Above each landing leg of a drone, the body's two plates need a solid column between them, so that both resist the leg's bending. The plates' facing sides are 60 mm apart.

Datum: the centre of four M4 screws, which stand at ±9 mm across the aircraft and ±6 mm along it. They run from the upper plate right through to the leg's socket below, and each is tightened to about 5.5 kN. A side panel's face is 14 mm outboard. On the inboard side a 50 mm arm tube passes at 45°, its surface 19.5 mm from the datum at the nearest.

A hard landing brings up to 250 N m, tilting the column across the aircraft. We fit 480 a year.

A plain block does this job: 25 mm across the aircraft, 22 mm along it and 60 mm high, sawn from 6061-T6 bar. Its end faces must be square, since they set the plates' distance under the screws' full tension.

I make it as wide as the neighbours allow, because the bending acts in that direction. It stays 1.5 mm from the panel, and its corner clears the arm tube by about 3 mm.

Four screws at 5.5 kN press the section with 45 MPa. If the column took all of the 250 N m itself, its modulus of about 1,870 mm³, with the holes taken out, would add 134 MPa. The sum, 179, is under the yield of 276, but that is true only of the column's middle.

Its ends are merely pressed against the plates. They open on one side at about 85 N m, where the bending has used up the 45 MPa. If the screws pulled no harder than before, their 22 kN would have to bear 11.4 mm off centre at 250 N m, on a strip about 2.3 mm wide at the edge. That would be some 440 MPa, which crushes 6061-T6.

But an end can't open without stretching the two screws on that side, and 0.04 mm brings each from 5.5 to 7 kN. Their extra 3 kN, 9 mm from the centre, take 27 N m. The other 223 N m put the full 25 kN 8.9 mm off centre, on a strip about 7 mm wide. Less the two screw holes in it, that leaves 124 mm² and some 200 MPa, which 6061-T6 stands. The screws must be of class 12.9, which in M4 bears about 8.5 kN.

The holes are 4.5 mm and 60 deep. They are drilled halfway from each end in a jig, so that the drill has less depth in which to wander.

The part in FreeCAD (millimetres):

```python
"""Leg rib."""

import FreeCAD as App
import Part
from FreeCAD import Vector

BAY = 30
SOCKET_SCREW_X, SOCKET_ROW = (-8, 10), 12
LEG_RIB = (25, 22)
CLEAR = {3: 3.4, 4: 4.5, 5: 5.5, 6: 6.6}
DOWN = Vector(0, 0, -1)


def drill(shape, d, points, way, depth):
    return shape.cut([Part.makeCylinder(d / 2, depth, p, way) for p in points])


def pm(v):
    return (-v, v)


rib = Part.makeBox(*LEG_RIB, 2 * BAY, Vector(-LEG_RIB[0] / 2, -LEG_RIB[1] / 2, -BAY))
rib = drill(rib, CLEAR[4], [Vector(x, y, BAY) for x in pm((SOCKET_SCREW_X[1] - SOCKET_SCREW_X[0]) / 2) for y in pm(SOCKET_ROW / 2)], DOWN, 2 * BAY)

result = rib
Part.show(result)
```
